- Closes the upper end of a prosthetic leg's shin tube, so that water in the shin cannot reach the sensor board inside the tube.
- Tube: aluminium, 29 mm bore, square end. The bung goes in from that end, and nothing may stand above it.
- One lead of four AWG 30 wires passes through, parallel to the tube's axis and 4 mm to one side and 7 mm forward of it. Sealant closes the gap round the wires.
- A fitter must be able to push the bung deeper by hand when the tube is set further into its clamp.
- Immersion to 1 m: 0.01 MPa on the bore's area, about 6.5 N. From -10 to 60 °C.
- 3,000 a year.

The bung has to seal by its own squeeze and still slide, so it is a moulded EPDM cup. At the top it is 30 mm across, 1 mm over the bore. At the lower end it is 28.6 mm, so it starts into the tube freely.

It is 8 mm long and open below. The hollow skirt can give inward when a fitter pushes it deeper, where a solid plug would jam. Friction has more to hold than the water's 6.5 N. The tube is closed below, and air sealed in at 20 °C gains 0.014 MPa by 60 °C, which pushes the bung out with 9 N. The closed end grips hardest: squeezed by 3%, EPDM with a modulus of about 3.5 MPa presses on the bore with 0.2 MPa over 270 mm², or 54 N, and at a friction of 0.5 that holds 27 N. Half of this is still enough once the rubber has relaxed. A push deeper would squeeze the air and add to the load, so the fitter lays a thin wire beside the bung to let the air out, then draws the wire.

The closed end is 3 mm thick, which gives the sealant that much length round the wires. The 2.2 mm hole lies at the lead's place. The top is flat and ends flush with the tube. The mould parts at this top face, so no parting line crosses the sealing skirt.

The model, in CadQuery:

```python
"""Tube bung."""

import cadquery as cq

GROMMET_BORE = 2.2
TUBE_BORE = 29
BUNG_L = 8
BUNG_WALL = 3
BUNG_LEAD = (4, -7)

# points (d, z) from below
outside = [(TUBE_BORE - 0.4, -BUNG_L), (TUBE_BORE + 0.8, 2 - BUNG_L), (TUBE_BORE + 1, 0)]
inside = [(TUBE_BORE - 2 * BUNG_WALL + 1, -BUNG_L), (TUBE_BORE - 2 * BUNG_WALL, -BUNG_WALL), (0, -BUNG_WALL), (0, 0)]

bung = (
    cq.Workplane("XZ")
    .polyline([(d / 2, z) for d, z in outside + inside[::-1]])
    .close()
    .revolve(360, (0, 0, 0), (0, 1, 0))
    .copyWorkplane(cq.Workplane("XY"))
    .pushPoints([BUNG_LEAD])
    .hole(GROMMET_BORE)
)

result = bung
```
